Under the illuminator of our microscope hangs a turret with five objectives, about 2 kg in all. It must come off with one screw, reached from the left. Design the boss that holds it.

Datum: the optical axis at the underside of the illuminator's floor; z up.

- Floor: 4 mm sheet with M4 screws at 0, 90, 180 and 270° on a 63 mm circle. Two 3 mm pins stand 4 mm below it on the same circle, at 45 and 225°. The floor's nearest edge is 48 mm from the axis.
- Turret: its neck, 64 mm across, seats at z -23. From it rises a dovetail ring 10 mm high, 45.7 mm across at the neck, widening at 14° to 50 mm.
- Light: a 22 mm beam on the axis.

Users twist the turret with about 0.4 N m. Yearly need: 12.

The boss sets the turret's height and has to grip a ring that is wider at its tip than at its foot. It is a round part with a bore, so I turn it from 6061-T6, 80 mm in diameter and 23 long. It is painted, with the seats masked.

The socket is an undercut cone, 45.8 mm across at the mouth and 11 mm deep. The 50 mm ring can't enter that directly. A second bore of 50.2 mm, set 2.5 mm to the left, lets it in. An M4 set screw from the left then pushes the ring across, about 2 mm under the lip, and its taper draws the neck up against the face. That one screw releases the turret.

The lower face is 68 mm across, so the 64 mm neck lies fully inside its edge. The bore is 26 mm and clears the beam by 2 mm all round. The M4 threads lie outside the socket, and two 3.02 mm holes take the floor's pins.

The part in build123d (millimetres):

```python
"""Turret boss. The datum, on the underside of the illuminator's floor, lies at z = 968 here."""

import math
from functools import cache
from build123d import *

UP = (0, 0, 1)
DOWN = (0, 0, -1)
RIGHT = (1, 0, 0)
LEFT = (-1, 0, 0)
CUT = Mode.SUBTRACT


def row(first, pitch, count):
    return tuple(first + k * pitch for k in range(count))


def grid(xs, ys, zs):
    """Every point with one of these x, y and z."""
    xs, ys, zs = (v if isinstance(v, tuple) else (v,) for v in (xs, ys, zs))
    return [(x, y, z) for x in xs for y in ys for z in zs]


def circle(d, count, z, start=0, x=0, y=0):
    return [(x + d / 2 * math.cos(a), y + d / 2 * math.sin(a), z) for a in map(math.radians, row(start, 360 / count, count))]


QUARTER, QUARTER_PITCH = 6.35, 1.27  # 1/4-20 UNC
PITCH = {2: 0.4, 3: 0.5, 4: 0.7, 5: 0.8, 6: 1, 8: 1.25, 12: 1.75, QUARTER: QUARTER_PITCH}
TAP_DRILL, POINT = {3: 2.5, 4: 3.3, 5: 4.2, 6: 5, 8: 6.8, 12: 10.2}, math.tan(math.radians(31)) / 2  # a drill's point, in diameters
DOWEL_L = 16
BODY_LOW = 972
FLOOR_T = 4
PASSAGE = 26
FLOOR_LOW = BODY_LOW - FLOOR_T
BENCH_PIN_L = 8
PIN_FREE = 3.02
PIN_DEPTH = BENCH_PIN_L - FLOOR_T + 1
BOSS_D, BOSS_LOW, BOSS_CIRCLE = 80, 945, 63
BOSS_PINS = circle(BOSS_CIRCLE, 2, FLOOR_LOW, 45)
DOVETAIL_D, DOVETAIL_H, DOVETAIL_TAPER, DOVETAIL_ANGLE, DOVETAIL_LOCK = 50, 10, 8.5, 20, 5
RING_ANGLE, SOCKET_PLAY, ENTRY_D, ENTRY_SHIFT = 14, 0.04, 50.2, 2.5  # a ring dovetail goes in off the axis, and its screw pushes it under the socket's lip


def bosses(d, length, places, way=UP, mode=Mode.ADD):
    with Locations(*[Plane(p, z_dir=way) for p in places]):
        Cylinder(d / 2, length, align=(Align.CENTER, Align.CENTER, Align.MIN), mode=mode)


def holes(d, depth, places, way=DOWN):
    bosses(d, depth, places, way, CUT)


def cones(mouth, tip, depth, places, way):
    with Locations(*[Plane(p, z_dir=way) for p in places]):
        Cone(mouth / 2, tip / 2, depth, align=(Align.CENTER, Align.CENTER, Align.MIN), mode=CUT)


def drillings(d, depth, places, way=DOWN):
    """Blind holes that end in the drill's point."""
    holes(d, depth, places, way)
    cones(d, 0, POINT * d, [Vector(p) + Vector(way) * depth for p in places], way)


def taps(size, depth, places, way=DOWN, past=3):
    """Blind tapped holes, drilled `past` pitches deeper than their thread."""
    drillings(TAP_DRILL[size], depth + past * PITCH[size], places, way)
    holes(size, depth, places, way)


def dowel_holes(d, places, way=DOWN, depth=DOWEL_L / 2 + 1):
    """Blind reamed holes."""
    drillings(round(d - 0.2, 1), depth + 1, places, way)
    holes(d, depth, places, way)


def turned(points, mode=Mode.ADD):
    """A section of (radius, z) points, revolved about z."""
    with BuildSketch(Plane.XZ) as section:
        Polygon(*points, align=None)
    revolve(section.sketch, Axis.Z, mode=mode)


def pin_holes(places, way):
    """For the pins that stand in the illuminator's floor."""
    dowel_holes(PIN_FREE, places, way, PIN_DEPTH)


def dovetail_radius(d, z):
    return d / 2 - 0.02 - (DOVETAIL_TAPER - z) * math.tan(math.radians(RING_ANGLE if d == DOVETAIL_D else DOVETAIL_ANGLE))


def dovetail_socket(mouth, depth, way, screw_side):
    """An undercut cone for a ring dovetail, opened on the side of its screw."""
    cones(*[2 * dovetail_radius(DOVETAIL_D, z) + SOCKET_PLAY for z in (0, depth)], depth, [mouth], way)
    holes(ENTRY_D, depth, [Vector(mouth) + Vector(screw_side) * ENTRY_SHIFT], way)


@cache
def make_turret_boss():
    with BuildPart() as boss:
        r = BOSS_D / 2
        turned([(PASSAGE / 2, BOSS_LOW), (r - 6, BOSS_LOW), (r, BOSS_LOW + 10), (r, FLOOR_LOW), (PASSAGE / 2, FLOOR_LOW)])
        dovetail_socket((0, 0, BOSS_LOW), DOVETAIL_H + 1, UP, LEFT)
        taps(4, 8, circle(BOSS_CIRCLE, 4, FLOOR_LOW))
        pin_holes(BOSS_PINS, DOWN)
        holes(4, r, grid(-r, 0, BOSS_LOW + DOVETAIL_LOCK), RIGHT)
    return boss.part


result = make_turret_boss()
```
